Design the front and both sides of a floor-standing electrical cabinet. Floor and roof plates, both 850 x 320, are welded to it with 1570 between them. The back is open for a door, whose 10 mm seal runs from 400 to 410 either side of the middle, 320 behind the front.

Datum: bottom middle of the front face.
- Cable grommets for 60 mm holes, in the front: x -230 and -150 at 73 up, 60 at 273, 250 at 433.
- A 5 mm hexagon key must pass through the front at x ±405, at 693, 1208, 1248 and 1553 up.
- A 120 mm fan blows out through the left side, 160 back and 1433 up; four M4 screws on a 105 square. Fingers must stay out.

A plate with switchgear, 20 kg together, hangs on studs welded inside the front. Indoor use, 12 a year.

Three walls in one piece need no corner welds and stay square, so this is a single sheet of 1.5 mm DC01, laser cut and bent four times on the brake. It weighs about 28 kg: 1.54 x 1.57 m x 1.5 mm.

At the open back both sides turn inward by 25. These returns reach from 425 to 400 off the middle, so the whole width of the door seal lands on them, and they stiffen the long free edges.

The fan blows through nine slots, 7 high with 4 mm webs. A 12 mm finger can't enter. Their lengths fall from 104 in the middle to 56 at the ends, to follow the fan's circle.

The key holes are 9 across, which gives the key room to find its screw. The cable holes are 60 for their grommets, and the fan's screw holes 4.5. Edges of the door opening and the fan outlet are broken before painting.

CAD program (OpenSCAD, mm):

```openscad
// Cabinet wall. Its origin is the bottom middle of the front face. The places below count from the front and the ground of the machine that the cabinet stands behind: less 490 in y and 127 in z, they are the wall's own.

$fn = 96;

eps = 0.01;
SIDES = [-1, 1];
CLEAR_4 = 4.5;
CLEAR_8 = 9;
WIDTH = 850;
DEPTH = 490;
TABLE = 800;
HALF = WIDTH / 2;
TUBE = 75;
LOW_Z = 50;  // underside of the rails that carry the cabinet, above the ground
LOW_TOP = LOW_Z + TUBE;
SHEET = 2;  // the cabinet's floor plate
BAY_Z = LOW_TOP + SHEET;
CABINET_D = 320;
TOP = 1700;
CABINET_T = 1.5;
RETURN = 25;
ROOF_T = 3;
ENTRIES = [[-230, 200], [-150, 200], [60, 400], [250, 560]];  // cable entries in the front wall, x and z
ENTRY_D = 60;
FAN_AT = [650, 1560];  // y and z on the left wall
FAN_PITCH = 105;
PROFILE = 40;
POST_X = HALF - PROFILE / 2;
SILL_Z = TABLE + PROFILE / 2;
MID_Z = 1355;
TOP_Z = TOP - PROFILE / 2;
MID_SLOTS = [MID_Z - PROFILE / 2, MID_Z + PROFILE / 2];

wall_h = TOP - ROOF_T - BAY_Z;
fan_y = FAN_AT[0];
fan_z = FAN_AT[1];

module rounded(size, r) {
    offset(r = r) offset(delta = -r) square(size);
}

// The section of bent sheet: the inner radius is the sheet's thickness.
module bent(t) {
    difference() {
        translate([-HALF, 0]) rounded([WIDTH, CABINET_D], 2 * t);
        translate([t - HALF, t]) rounded([WIDTH - 2 * t, CABINET_D - 2 * t], t);
        translate([RETURN - HALF, CABINET_D / 2]) square([WIDTH - 2 * RETURN, CABINET_D]);
    }
}

// A hole through the front wall, at x and z
module front_hole(x, z, d) {
    translate([x, DEPTH - eps, z])
        rotate([-90, 0, 0])
            cylinder(d = d, h = CABINET_T + 2 * eps);
}

// A hole through the left wall, at y and z
module left_hole(y, z, d) {
    translate([-HALF - eps, y, z])
        rotate([0, 90, 0])
            cylinder(d = d, h = CABINET_T + 2 * eps);
}

difference() {
    linear_extrude(height = wall_h) bent(CABINET_T);

    translate([0, -DEPTH, -BAY_Z]) {
        for (p = ENTRIES)
            front_hole(p[0], p[1], ENTRY_D);

        for (s = SIDES, z = [SILL_Z, MID_SLOTS[0], MID_SLOTS[1], TOP_Z])
            front_hole(s * POST_X, z, CLEAR_8);  // for the 5 mm hexagon key

        for (s = SIDES, k = SIDES)
            left_hole(fan_y + s * FAN_PITCH / 2, fan_z + k * FAN_PITCH / 2, CLEAR_4);

        for (i = [-4:4])  // fan outlet
            translate([-HALF + CABINET_T / 2, fan_y, fan_z + 11 * i])
                cube([CABINET_T + 2 * eps, 104 - 3 * i * i, 7], center = true);
    }
}
```
